Wanted: the suspension arm that holds a wheel's gearmotor on a garden robot. Distances run outward from its pivot axis, which lies fore and aft.

The gearmotor is 42 mm thick and 116 mm long. Its mounting face is at 124 mm, with a 22 mm pilot and four M4 threads on a 35 mm circle. A 15 x 24 x 5 mm shaft seal sits outside that face, and a 45.6 mm rubber cap plugs the inner end. The wheel's middle is at 168 mm.

The pivot turns in 10.3 mm bearings, 2.5 to 3 mm wide, centred about 30 mm before and behind the motor's axis. A 20 mm coil spring of 2.2 mm wire presses down at 96 mm, its end 27 mm above the axis. At 117 mm the arm runs between guides 50.8 mm apart and meets its stops. It swings 3 degrees down and 2 up.

Worst case: 140 N up at the wheel with 8 N m of drive torque. Wet grass and hosing; 60,000 a year.

The gearmotor is round, so the arm is a tube round it: 50 mm outside, which leaves 0.4 mm to each guide. Moulded PA6-GF30 gives tube, flange, pivots and spring seat in one piece. The mould parts along the axis, and slides draw the bore, the flange and the pivots' cores.

The bore tapers from 44.7 mm at the inner end to 42.2 mm at the flange, so its core draws and the motor still sits snugly where it is screwed. The wall is 2.7 to 3.9 mm. The flange is 4 mm thick, with a collar outside it for the shaft seal.

The pivots are 10 mm journals, cored to keep their walls even. Drive torque loads each with 8 N m/60 mm = 133 N, and the wheel load adds about 40 N. Less than 3 mm from the shoulder, that bends the hollow section with only about 5 MPa.

A flat seat with a 15 mm peg centres the spring.

CAD program (build123d, mm):

```python
"""Swing tube.

x runs outward from the robot's middle, y rearward and z up from the motor's axis; the pivot axis lies at x = 42.
AXLE_Z and SPRING_Z are heights above the ground.
"""

import math
from build123d import *

SIDES = (1, -1)
AXLE_Z = 115
SWING_X = 42
TUBE_R, TUBE_FROM, FLANGE_X, TUBE_TO = 25, 34, 166, 170
SADDLE_Y, TRUNNION = 29.5, 10
GEARMOTOR_D = 42
GEARMOTOR_SCREW_D = 35
SPRING_X, SPRING_Z, SPRING = 138, 142, (20, 2.2)  # outside and wire
SIDE = Plane.YZ  # sketch in (y, z), extruded along x
FRONT = Plane.XZ  # sketch in (x, z), extruded toward the nose


def outline(points, r=0):
    """A polygon with its corners rounded."""
    turn = sum(a[0] * b[1] - a[1] * b[0] for a, b in zip(points, [*points[1:], points[0]]))
    face = Face(Wire.make_polygon(points if turn > 0 else points[::-1]))
    return face.fillet_2d(r, face.vertices()) if r else face


def bent(face, bends):
    """A face with the corners at some points rounded, each by a radius of its own."""
    for point, r in bends.items():
        face = face.fillet_2d(r, [face.vertices().sort_by_distance(point)[0]])
    return face


def disc(d, x=0, y=0):
    return Pos(x, y) * Face(Wire.make_circle(d / 2))


def polar(d, count, start=0, x=0, y=0):
    """Points evenly spaced on a circle."""
    turns = [math.radians(start + 360 * k / count) for k in range(count)]
    return [(x + d / 2 * math.cos(a), y + d / 2 * math.sin(a)) for a in turns]


def tapered(face, height, draft):
    """An outline of lines and tangent arcs extruded up or down, its sides leaning in by the draft: planes and cones."""
    by, edges = abs(height) * math.tan(math.radians(draft)), face.outer_wire().order_edges()
    if len(edges) == 1:
        r, centre = edges[0].radius, edges[0].arc_center
        return Solid.make_cone(r, r - by, height, Plane(centre)) if height > 0 else Solid.make_cone(r - by, r, -height, Plane(centre + (0, 0, height)))
    left = lambda edge, at: Vector(0, 0, 1).cross(edge % at)
    inward = by if face.is_inside(edges[0] @ 0.5 + left(edges[0], 0.5) * 0.05) else -by
    raised = lambda point, a, b: point + (a + b) * (inward / (1 + a.dot(b))) + Vector(0, 0, height)
    corners = [raised(edge @ 0, left(before, 1), left(edge, 0)) for before, edge in zip([edges[-1], *edges], edges)]
    sides, top = [], []
    for edge, a, b in zip(edges, corners, [*corners[1:], corners[0]]):
        if edge.geom_type == GeomType.LINE:
            top.append(Edge.make_line(a, b))
            sides.append(Face(Wire.make_polygon([edge @ 0, edge @ 1, b, a])))
        else:
            top.append(Edge.make_three_point_arc(a, raised(edge @ 0.5, left(edge, 0.5), left(edge, 0.5)), b))
            axis = Axis(edge.arc_center, (edge @ 0 - edge.arc_center).cross(edge % 0))
            sides.append(Face.revolve(Edge.make_line(edge @ 0, a), math.degrees(edge.length / edge.radius), axis))
    return Solid(Shell([face, *sides, Face(Wire(top))])).fix()


def prism(sketch, z0, z1, draft=0, on=Plane.XY):
    """A sketch, or a list of them, extruded from z0 to z1, narrowing on the way by the draft."""
    if isinstance(sketch, list):
        return [prism(face, z0, z1, draft, on) for face in sketch]
    return on.offset(z0) * tapered(sketch, z1 - z0, draft) if draft else on.offset(min(z0, z1)) * Solid.extrude(sketch, (0, 0, abs(z1 - z0)))


def pad(sketch, z0, z1, draft=0, on=Plane.XY):
    add(prism(sketch, z0, z1, draft, on))


def pocket(sketch, z0, z1, draft=0, on=Plane.XY):
    add(prism(sketch, z0, z1, draft, on), mode=Mode.SUBTRACT)


def discs(d, points):
    return [disc(d, *p[:2]) for p in points]


def turned(profile, on=Plane.XY, bends=None):
    """A profile of (radius, height) revolved about the plane's normal; bends gives some of its corners a radius."""
    return on * Solid.revolve(Plane.XZ * bent(outline(profile), bends or {}), 360, Axis.Z)


GEARMOTOR_SCREWS = polar(GEARMOTOR_SCREW_D, 4, 45)


def tube_bore():
    return turned([(0, TUBE_FROM - 1), (GEARMOTOR_D / 2 + 1.35, TUBE_FROM - 1), (GEARMOTOR_D / 2 + 0.1, FLANGE_X), (0, FLANGE_X)], SIDE)


def flange_holes():
    """The gearmotor's pilot and its screws."""
    return prism([disc(22.1), *discs(4.5, GEARMOTOR_SCREWS)], FLANGE_X, TUBE_TO + 1, on=SIDE)


def trunnion_core(s):
    return prism(disc(5.8, SWING_X, 0), -s * (SADDLE_Y + 26), -s * (TUBE_R + 0.3), 0.6, on=FRONT)


with BuildPart() as part:
    pad(disc(2 * TUBE_R), TUBE_FROM, TUBE_TO, on=SIDE)
    pad(disc(29), TUBE_TO, TUBE_TO + 7, 2, on=SIDE)
    for s in SIDES:
        add(turned([(0, 20), (6.9, 20), (6.7, SADDLE_Y - 2.2), (TRUNNION / 2, SADDLE_Y - 2.2), (TRUNNION / 2 - 0.1, SADDLE_Y + 4), (0, SADDLE_Y + 4)],
                   Plane((SWING_X, 0, 0), z_dir=(0, s, 0))))
        add(trunnion_core(s), mode=Mode.SUBTRACT)
    pad(disc(SPRING[0] + 1.5, SPRING_X, 0), 20, SPRING_Z - AXLE_Z, 2)
    pad(disc(SPRING[0] - 2 * SPRING[1] - 0.6, SPRING_X, 0), SPRING_Z - AXLE_Z, SPRING_Z - AXLE_Z + 5, 6)
    pocket(disc(11, SPRING_X, 0), SPRING_Z - AXLE_Z + 5, TUBE_R - 0.5, 2)
    add(tube_bore(), mode=Mode.SUBTRACT)
    pocket(disc(24), TUBE_TO + 8, TUBE_TO + 1, on=SIDE)
    add(flange_holes(), mode=Mode.SUBTRACT)
    pocket(discs(7.6, GEARMOTOR_SCREWS), TUBE_TO + 8, TUBE_TO, on=SIDE)

result = part.part
```
